The front end of a pulling hydraulic cylinder must also link its oil to two gas accumulators. Lengths are from the head's inner face, along the cylinder's axis.

- Barrel, 63 mm bore and 75 mm outside, entering up to 12 mm.
- Bronze rod gland, pressed in: 60 mm flange from 32 to 38 mm, then 54 mm diameter; oil pushes it outward.
- Four M12 tie rods at ±29 and ±40 mm from the axis, with nuts on the outside.
- Two accumulators, 128 mm across, thread M18 × 1.5, lying back alongside the barrel.
- Connections M12 × 1.5 for a filling valve, a pressure gauge and a plug, all with bonded washers.
- 350 bar; up to 30 kN in each tie rod.
- 300 heads a year.

Putting the oil ways inside the head saves every pipe between cylinder and accumulators. The head is a bar of S355, 50 mm thick and 278 mm long, flame cut to a shape that is wide at the barrel and narrows toward both ends.

The accumulator ports stand 112 mm from the axis. That leaves 112 − 64 − 37.5 = 10.5 mm between accumulator and barrel. From each end a 10.5 mm hole is drilled straight in, past the port and into the main bore. Its mouth is then tapped for the valve or the plug, so no drilling is left to be welded shut. The gauge joins one port from the side.

The bore steps from 75 to 61 to 54 mm. Oil pressure drives the gland's flange against the last step, so the press fit need not hold it. Every port has a spot face for its washer.

The part in build123d (millimetres):

```python
"""Cylinder head."""

import math
from collections import namedtuple
from build123d import *

DOWN = (0, 0, -1)
LEFT = (0, 1, 0)
RIGHT = (0, -1, 0)
FRONT = (1, 0, 0)
BACK = (-1, 0, 0)
CUT = Mode.SUBTRACT


def face(way, x=0, y=0, z=0):
    """The plane through a point that looks the given way."""
    return Plane((x, y, z), LEFT if way[0] else FRONT, way)


def polar(r, angle):
    return r * math.cos(math.radians(angle)), r * math.sin(math.radians(angle))


def grid(x, y):
    return [(x, y), (-x, y), (-x, -y), (x, -y)]


Holes = namedtuple("Holes", "plane points kind d depth sink pitch", defaults=[None, None])
Seat = namedtuple("Seat", "plane steps faced lift", defaults=[0, 6])
CENTRE = [(0, 0)]


def oil_hole(plane, depth):
    return Holes(plane, CENTRE, "nut", PLUG_D, depth, pitch=FINE)


PITCH = {3: 0.5, 4: 0.7, 5: 0.8, 6: 1, 8: 1.25, 10: 1.5, 12: 1.75, 16: 2, 24: 3}
CLEAR = {3: 3.4, 4: 4.5, 5: 5.5, 6: 6.6, 8: 9, 10: 11, 12: 13.5, 16: 17.5, 24: 25}
FINE = 1.5  # pitch of plug and port threads
PRESS = 0.03
LEAD = 1
POINT_ANGLE = 118
PLUG_D = 12
BARREL = (63, 75)
BARREL_SINK = 12
TIE_SPOTS = grid(29, 40)
MANIFOLD_T = 50
PORT_Z = 112
PORT_THREAD = 18
MANIFOLD_END = (PORT_Z + 4, 23)
MANIFOLD = [(0, -MANIFOLD_END[0], MANIFOLD_END[1]), (30, -45, 12), (30, 45, 12), (0, *MANIFOLD_END), (-30, 45, 12), (-30, -45, 12)]
GLAND_D = 54
GLAND_STEPS = [(GLAND_D + 6, 38), (GLAND_D + 2 * PRESS, 66)]
MANIFOLD_SEAT = Seat(face(DOWN), [(BARREL[1], BARREL_SINK), (GLAND_STEPS[0][0] + 1, GLAND_STEPS[0][1]), (GLAND_D, MANIFOLD_T + 1)])
PORT_TAPS = Holes(face(DOWN), [(0, PORT_Z), (0, -PORT_Z)], "tap", PORT_THREAD, 22, (30, 1), FINE)
LINE_ENDS = [face(way, 0, way[1] * sum(MANIFOLD_END), 23) for way in (LEFT, RIGHT)]
LINE_TAPS = [oil_hole(end, 14)._replace(sink=(22, 3)) for end in LINE_ENDS]
GAUGE_TAP = oil_hole(face(BACK, -28, PORT_Z, 23), 24)._replace(sink=(22, 7))
MANIFOLD_HOLES = [Holes(face(DOWN), TIE_SPOTS, "clear", CLEAR[12], MANIFOLD_T), PORT_TAPS, *[Holes(end, CENTRE, "clear", 10.5, PORT_Z) for end in LINE_ENDS],
                  *LINE_TAPS, GAUGE_TAP]


def outline(corners):
    """A polygon; a corner with a third number is rounded to that radius."""
    with BuildSketch() as sketch:
        turning = sum(a[0] * b[1] - a[1] * b[0] for a, b in zip(corners, [*corners[1:], corners[0]]))
        Polygon(*[c[:2] for c in corners[::1 if turning > 0 else -1]], align=None)
        for x, y, radius in (c for c in corners if len(c) > 2):
            fillet(sketch.vertices().sort_by_distance((x, y, 0))[0], radius)
    return sketch.sketch


def wrap(rounds, inset=0):
    """The outline that a belt takes round discs (x, y, radius), given anticlockwise."""
    rounds = [(Vector(x, y), r - inset) for x, y, r in rounds]
    pairs = list(zip(rounds, [*rounds[1:], rounds[0]]))
    leaves = [math.degrees(math.atan2((b - a).Y, (b - a).X) - math.acos((r - s) / (b - a).length)) for (a, r), (b, s) in pairs]
    with BuildSketch() as sketch:
        with BuildLine():
            for k, ((a, r), (b, s)) in enumerate(pairs):
                CenterArc(a, r, leaves[k - 1], (leaves[k] - leaves[k - 1]) % 360)
                Line(a + polar(r, leaves[k]), b + polar(s, leaves[k]))
        make_face()
    return sketch.sketch


def pull(sketch, start, end, plane=Plane.XY, mode=Mode.ADD, draft=0):
    """Extrudes a sketch along the plane's axis; with draft it narrows on the way."""
    way = plane.z_dir * math.copysign(1, end - start)
    faces = [f if f.normal_at().dot(way) > 0 else -f for f in (plane.offset(start) * sketch).faces()]
    return extrude(faces, abs(end - start), dir=way, taper=draft, mode=mode)


def chamfered(corners):
    """Replaces each corner that has a third number by a chamfer of that size."""
    points = []
    for k, corner in enumerate(corners):
        here = Vector(*corner[:2])
        beside = [Vector(*corners[j % len(corners)][:2]) for j in (k - 1, k + 1)]
        points += [tuple(here + (p - here).normalized() * corner[2])[:2] for p in beside] if len(corner) > 2 and corner[2] else [corner[:2]]
    return points


def spin(section, plane=Plane.XY, mode=Mode.ADD, arc=(0, 360)):
    """Revolves a half section (radius, height) about the plane's axis."""
    out = plane.x_dir.rotate(Axis((0, 0, 0), plane.z_dir), arc[0])
    return revolve((Plane(plane.origin, out, out.cross(plane.z_dir)) * section).faces(), Axis(plane.origin, plane.z_dir), arc[1] - arc[0], mode=mode)


def turn(profile, plane=Plane.XY, mode=Mode.ADD):
    """Revolves corners (radius, height, chamfer)."""
    points = chamfered(profile)
    return spin(outline([p for k, p in enumerate(points) if math.dist(p, points[k - 1]) > 1e-6]), plane, mode)


def hole_sizes(holes):
    """Diameter of the drill, and how deep its full diameter goes."""
    pitch = holes.pitch or PITCH.get(holes.d, 0)
    d = {"clear": holes.d, "ream": round(holes.d - 0.1, 1)}.get(holes.kind, round(holes.d - pitch + 0.01, 1))
    return d, holes.depth + {"tap": 2 * pitch, "ream": 1}.get(holes.kind, 0)


def drill(*patterns):
    cutters = []
    for holes in patterns:
        d, depth = hole_sizes(holes)
        d = holes.d if holes.kind == "ream" else d
        mouth, floor = holes.sink or (holes.d, -1)
        profile = [(0, 1), (mouth / 2, 1), (mouth / 2, -floor), (holes.d / 2, -floor), (holes.d / 2, -holes.depth)]
        point = d / 2 / math.tan(math.radians(POINT_ANGLE / 2))
        profile += [(d / 2, -holes.depth), (d / 2, -depth), (0, -depth - point)] if depth > holes.depth else [(0, -depth)]
        cutter = turn(profile, mode=Mode.PRIVATE)
        cutters += [holes.plane.location * Pos(*p) * cutter for p in holes.points]
    add(cutters, mode=CUT)


def bore(*seats):
    for seat in seats:
        profile, top = [(0, seat.lift), (seat.faced / 2, seat.lift), (seat.faced / 2, 0)] if seat.faced else [(0, 0)], 0
        for d, depth in seat.steps:
            profile += [(d / 2 + LEAD, -top), (d / 2, -top - LEAD), (d / 2, -depth)]
            top = depth
        turn([*profile, (0, -top)], seat.plane, CUT)


with BuildPart() as head:
    pull(wrap(MANIFOLD), 0, MANIFOLD_T)
    bore(MANIFOLD_SEAT)
    drill(*MANIFOLD_HOLES)

result = head.part
```
